A clear wall is wanted between a robot's working space and the open bay where its operator reaches for a control pendant. It must withstand a blow and stop hands. It stands between two posts whose facing sides are 40 and 1,050 mm behind the cell's front. Clips on the posts offer M6 threads 58 and 1,032 mm behind the front, at 88, 488 and 888 mm above the table. The roof pane's underside is at 1,010 mm. The flange of an extraction port hangs 3 mm below it, and reaches over the wall from 326 to 388 mm behind the front. A roof rail crosses the wall's plane from 530 to 570 mm behind the front, with its underside at 970 mm and its edges rounded by 4 mm. The aluminium frame and the wall may warm or cool by 30 K together. Twenty are made a year.

A blow rules out glass and acrylic, which break into the operator's bay, so this is 6 mm polycarbonate. To shut the bay off properly it has to pass the rail and reach for the roof. I take it to 1,005 mm, which leaves 5 mm under the roof pane and 2 mm under the port's flange, and cut a notch 44 mm wide round the rail, with 2 mm free on each side and below. At the posts the gap is also 2 mm, and at the table 4 mm.

Polycarbonate grows about 42 millionths per kelvin more than aluminium. Over the 974 mm between the screw rows, 30 K makes 1.2 mm. Holes of 7.5 mm for M6 screws allow 1.5 mm, so the sheet does not buckle if the screws start in the middle of their holes. Every corner has a 6 mm radius, including those inside the notch, where a sharp corner would start a crack. A router cuts outline and holes in one clamping.

The model, in CadQuery:

```python
"""Partition. It reaches up to the roof pane, and is notched round the roof's middle rail.

It is drawn lying flat: x runs back from the cell's front, and y up from the floor, which is 812 below the table's top. The face at z = 0 lies on the clips.
"""

import cadquery as cq

DEPTH = 1090
POST = 40
TABLE_Z = 812
ROOF_Z = 1782  # underside of the roof rails
MID_RAIL_Y = 550
PANE_T = 6
PANE_GAP = 2
BLOCK_SCREW = 18
BLOCK_Z = (900, 1300, 1700)
PARTITION_GAP = 5  # under the roof pane

PANE_Z = (TABLE_Z + 4, ROOF_Z - PANE_GAP)
PANE_HOLE = 7.5  # oversize, for expansion
block_holes = [(x, z) for x in (POST + BLOCK_SCREW, DEPTH - POST - BLOCK_SCREW) for z in BLOCK_Z]

near, far, (low, notch), top = POST + PANE_GAP, DEPTH - POST - PANE_GAP, PANE_Z, ROOF_Z + POST - PARTITION_GAP
before, behind = (MID_RAIL_Y + s * (POST / 2 + PANE_GAP) for s in (-1, 1))

pane = (
    cq.Workplane("XY")
    .polyline([(near, low), (far, low), (far, top), (behind, top), (behind, notch), (before, notch), (before, top), (near, top)])
    .close()
    .extrude(PANE_T)
    .edges("|Z")
    .fillet(6)
    .faces(">Z")
    .workplane(origin=(0, 0, 0))
    .pushPoints(block_holes)
    .hole(PANE_HOLE)
)

result = pane
```
